This is the fixed foot of a 30 mm pneumatic lift table, and it bolts to a machine by four M8 threads on a 100 mm square, with nothing proud of that outer face (the datum; x and y from the lift axis). A body stands at 8 mm on four M6 low-head screws (74 mm square) and 4 mm dowels at (44.5, 26.5) and (-26.5, -44.5); a 25 mm piston rod stands at 7.8 mm on two M6 screws at x = ±6.5 and a 2.5 mm dowel at (6.2, 7.7); two pins with 12 mm pilots and 17 mm collars stand at 11 mm, 34 mm out at -60° and 120°, each held by a 25 mm round nut, 4.9 mm thick, whose 11.6 mm hub reaches up the pilot's hole to 8 mm. A moving sleeve rests at 9.2 mm and dips to 8.3 mm as its bumper gives; it has a 45 mm bore round the rod and 19 mm holes round the pins. Air at up to 1 MPa passes from the body at (-48, ±18.4) to the rod at (0, ±8), sealed by 4.5 × 1.5 O-rings. The rod can pull with 3.5 kN; 1,500 are needed yearly.

Most of this part is accurate holes in two parallel faces, so it is milled from aluminium 6061-T6 and anodised. The plate is 120 mm square and 8 mm thick, with 3 mm pads only where rod and pins need depth. The rod sits in a register 3.2 mm deep, which centres it before it meets its dowel.

Each air way is one straight 4.5 mm drilling that slants from the edge, under the body's riser, to the rod. It is the tap drill for an M5 × 0.5 plug, so one drill serves the whole way. At 61.4 mm deep it needs a jig bush. Its axis lies 3.5 mm up. That leaves 1.25 mm below the plain drilling and 0.9 mm under the rod's O-ring seats, where 1 MPa gives 4.5² / (2 × 0.9²) = 12.5 MPa.

Screw heads sink into 4.2 mm counterbores and the nuts into 5 mm recesses, so the mounting face stays clear.

CAD program (CadQuery, mm):

```python
"""Base plate."""

import cadquery as cq
from math import atan2, cos, degrees, hypot, radians, sin, tan

ROD_D = 25
EDGE = 0.5
SMALL_EDGE = 0.3
DRILL_POINT = 140
JIG_DRILL_POINT = 118
FLAT_BOTTOM = 180
PLATE_W = 120
PLATE_T = 8
MOUNT_PITCH = 100
MOUNT_THREAD = 8  # ISO 261 M8
PAD_H = 3  # pads on the base's inner face locate the rod and the pins
ROD_PAD_D = 30
PIN_PAD_D = 18
ROD_REGISTER_DEPTH = 3.2  # H7; the rod is centred in it before it meets its dowel
SCREW_CLEAR_D = 6.6
SCREW_SINK_D = 11
SCREW_SINK_DEPTH = 4.2
BODY_SCREW_PITCH = 74
ROD_SCREW_PITCH = 13
PLUG_PITCH = 42
PLUG_D = 5  # M5 x 0.5, whose tap drill reaches the rod within 14 diameters
PLUG_THREAD_PITCH = 0.5
PLUG_MOUTH_EDGE = 0.2
PLUG_THREAD_DEPTH = 7
PASSAGE_Z = 3.5
CROSS_PASSAGE_D = PLUG_D - PLUG_THREAD_PITCH  # one size from the plug to the rod
PASSAGE_D = 3
RISER_X = -48
FEED_OFFSET = 8  # the rod's two passages from its axis, clear of its screws' counterbores
PASSAGE_RING = (4.5, 1.5)  # O-ring bore and cord
PASSAGE_SEAT_DEPTH = 1.15
PIN_CIRCLE_R = 34
PIN_ANGLE = -60
PILOT_D = 12  # ground, in a bored H7 hole
DISC_SEAT_D = 25.4
DISC_SEAT_DEPTH = 5
DOWEL = (4, 8, 4)
ROD_DOWEL = (2.5, 6, 2)
DOWEL_GRIP = 0.02
BODY_DOWEL_AT = (44.5, 26.5)
ROD_DOWEL_AT = (6.2, 7.7)
REAM_STOCK = 0.2
REAM_RUN = 1  # drilled past a blind reamed seat


def polar(radius, angle):
    return (radius * cos(radians(angle)), radius * sin(radians(angle)))


def square(pitch):
    return [(x * pitch / 2, y * pitch / 2) for x, y in ((1, 1), (-1, 1), (-1, -1), (1, -1))]


def point_length(diameter, point=DRILL_POINT):
    return diameter / 2 * tan(radians(90 - point / 2))


PAD_Z = PLATE_T + PAD_H
ROD_Z = PAD_Z - ROD_REGISTER_DEPTH
PASSAGE_SEAT_D = PASSAGE_RING[0] + 2 * PASSAGE_RING[1]
PASSAGE_SLANT = degrees(atan2(PLUG_PITCH / 2 - FEED_OFFSET, PLATE_W / 2))
PASSAGE_L = hypot(PLUG_PITCH / 2 - FEED_OFFSET, PLATE_W / 2)
RISER_Y = FEED_OFFSET - RISER_X * tan(radians(PASSAGE_SLANT))
SIDES = (1, -1)  # the side of Y on which each air way lies
MOUNT_HOLES = square(MOUNT_PITCH)
BODY_SCREWS = square(BODY_SCREW_PITCH)
ROD_SCREWS = [(side * ROD_SCREW_PITCH / 2, 0) for side in SIDES]
PINS = [polar(PIN_CIRCLE_R, PIN_ANGLE + angle) for angle in (0, 180)]
PADS = [((0, 0), ROD_PAD_D), *((pin, PIN_PAD_D) for pin in PINS)]
RISERS = [(RISER_X, side * RISER_Y) for side in SIDES]
FEEDS = [(0, side * FEED_OFFSET) for side in SIDES]
BODY_DOWELS = [BODY_DOWEL_AT, (-BODY_DOWEL_AT[1], -BODY_DOWEL_AT[0])]  # the body fits one way only
PASSAGE_MOUTHS = [
    cq.Plane(
        origin=(-PLATE_W / 2, side * PLUG_PITCH / 2, PASSAGE_Z),
        xDir=(0, 0, 1),
        normal=(*polar(1, 180 - side * PASSAGE_SLANT), 0),
    )
    for side in SIDES
]


def from_top(room, points, z):
    return (
        cq.Workplane("XY", origin=(0, 0, z))
        .pushPoints(points)
        .eachpoint(lambda at: room.val().moved(at), True)
    )


def from_below(room, points, z=0):
    return from_top(room.rotate((0, 0, 0), (1, 0, 0), 180), points, z)


def drilling(*steps, mouth=0, point=DRILL_POINT):
    """The room of a hole: (diameter, depth) steps, a chamfered mouth and the drill's point."""
    first, last = steps[0], steps[-1]
    outline = [(0, 1), (first[0] / 2 + mouth + 1, 1), (first[0] / 2, -mouth)] if mouth else [(0, 1), (first[0] / 2, 1)]
    for (diameter, depth), (smaller, _) in zip(steps, steps[1:]):
        outline += [(diameter / 2, -depth), (smaller / 2, -depth)]
    outline += [(last[0] / 2, -last[1]), (0, -last[1] - point_length(last[0], point))]
    return cq.Workplane("XZ").polyline(outline).close().revolve(360, (0, 0, 0), (0, 1, 0))


def screw_sink():
    return drilling((SCREW_SINK_D, SCREW_SINK_DEPTH), (SCREW_CLEAR_D, PLATE_T), mouth=SMALL_EDGE)


def dowel_seat(dowel):
    diameter, length, proud = dowel
    return drilling((diameter - DOWEL_GRIP, length - proud), (diameter - REAM_STOCK, length - proud + REAM_RUN), mouth=SMALL_EDGE)


def plate_blank():
    return (
        cq.Workplane("XY")
        .box(PLATE_W, PLATE_W, PLATE_T, centered=(True, True, False))
        .edges("|Z")
        .chamfer(EDGE)
        .faces("<Z or >Z")
        .edges()
        .chamfer(EDGE)
        .faces(">Z")
        .workplane(origin=(0, 0, PLATE_T))
        .pushPoints(MOUNT_HOLES)
        .hole(MOUNT_THREAD)
        .edges("%CIRCLE")
        .chamfer(SMALL_EDGE)
    )


base = plate_blank()

# Outer face: sunk screws and the seats of the discs
base = base.cut(from_below(screw_sink(), BODY_SCREWS + ROD_SCREWS))
disc_seat = drilling((DISC_SEAT_D, DISC_SEAT_DEPTH), mouth=SMALL_EDGE, point=FLAT_BOTTOM)
base = base.cut(from_below(disc_seat, PINS))

# Inner face: pads with the rod's register and the pins' pilot holes, and the dowels
for centre, diameter in PADS:
    base = base.union(cq.Workplane("XY", origin=(*centre, PLATE_T)).circle(diameter / 2).extrude(PAD_H))
base = base.faces(">Z").edges().chamfer(SMALL_EDGE)
rod_register = drilling((ROD_D, ROD_REGISTER_DEPTH), mouth=SMALL_EDGE, point=FLAT_BOTTOM)
base = (
    base.cut(from_top(rod_register, [(0, 0)], PAD_Z))
    .cut(from_top(drilling((PILOT_D, PAD_Z), mouth=EDGE), PINS, PAD_Z))
    .cut(from_top(dowel_seat(DOWEL), BODY_DOWELS, PLATE_T))
    .cut(from_top(dowel_seat(ROD_DOWEL), [ROD_DOWEL_AT], ROD_Z))
)

# Two slanted passages, tapped for their plugs
passage = drilling((PLUG_D, PLUG_THREAD_DEPTH), (CROSS_PASSAGE_D, PASSAGE_L), mouth=PLUG_MOUTH_EDGE, point=JIG_DRILL_POINT)
for plane in PASSAGE_MOUTHS:
    base = base.cut(cq.Workplane(obj=passage.val().moved(cq.Location(plane))))

# Risers with O-ring seats, under the body and under the rod
for points, z in ((RISERS, PLATE_T), (FEEDS, ROD_Z)):
    riser = drilling((PASSAGE_SEAT_D, PASSAGE_SEAT_DEPTH), (PASSAGE_D, z - PASSAGE_Z))
    base = base.cut(from_top(riser, points, z))

result = base
```
